One valve in a clear pneumatic box has to sit tilted, above the deck, and needs something to stand on. Ten boxes a year.

Datum: the deck's top face, with x = 0 under the rear end of the valve. The valve's axis starts there, 25 mm above the deck, and falls at 35° toward +x. Its steel yoke is 20 mm long, with a flat upright flank 13 mm wide, centred on the axis. The yoke measures 15 mm across its flanks. The head, 13 mm wide, follows beyond it with its hoses and must stay free. So must the vent tube behind x = 0.

The valve weighs 15 g. Allow 2 N sideways from its hoses. The deck is 6 mm acrylic. The one hole to spare at this spot, 3.4 mm for an M3 screw, is right under the valve's rear end. The box's walls are cut from the same sheet, and their windows leave plenty of scrap.

A cradle under the valve would need a sloping seat cut across the sheet. The yoke's flat flank is easier: an upright plate beside it needs only a straight outline. So the cleat is laser-cut from 6 mm acrylic, out of the scrap of a window.

It stands between x = 5 and 15, clear of the vent tube. Low down, its far edge reaches past the yoke and beside the head's flange, but the flange stands 1 mm back from the flank, so the head stays free. Its top slopes at 35° with the valve, from 28.2 mm down to 21.2 mm, and ends 1 mm below the flank's upper edge, so it doesn't show above the yoke. The two top corners are rounded by 1 mm.

About 140 mm² of the flank is bonded with epoxy. The foot, 10 x 6 mm, is cemented to the deck, which needs no hole. Cement crazes a laser-cut edge, so the cleat is annealed first. A side pull of 2 N, at most 25 mm up, gives 50 N mm on a section modulus of 60 mm³: 0.8 MPa, little for acrylic or cement.

The part in build123d (millimetres):

```python
"""Valve cleat. An offcut of the sheet, cemented upright on the deck; its top follows the slope of the valve. It is drawn lying flat: x = 0 is under the vent's root, y is the height above the deck, and the face at z = 0 is bonded to the yoke."""

import math
from build123d import *

SHEET = 6
DECK_Z = 103
DECK_TOP = DECK_Z + SHEET
M3_FREE = 3.4
VALVE_W = 13
VALVE_SHEET = 1
CORNER_VALVE_AT = (203, 15, 134)
CORNER_VALVE_DIP = 35
CLEAT_W, CLEAT_AT = 10, 10  # the upright to which that valve is bonded


def panel(outline, holes=()):
    with BuildPart() as part:
        extrude(outline, amount=SHEET)
        if holes:
            with Locations(*holes):
                Hole(M3_FREE / 2)
    return part.part


dip = math.radians(CORNER_VALVE_DIP)
height = CORNER_VALVE_AT[2] - DECK_TOP + (VALVE_W / 2 - VALVE_SHEET) / math.cos(dip)
near, far = CLEAT_AT - CLEAT_W / 2, CLEAT_AT + CLEAT_W / 2
with BuildSketch() as outline:
    Polygon((near, 0), (far, 0), *[(x, height - x * math.tan(dip)) for x in (far, near)], align=None)
    fillet(outline.vertices().sort_by(Axis.Y)[-2:], 1)

result = panel(outline.sketch)
```
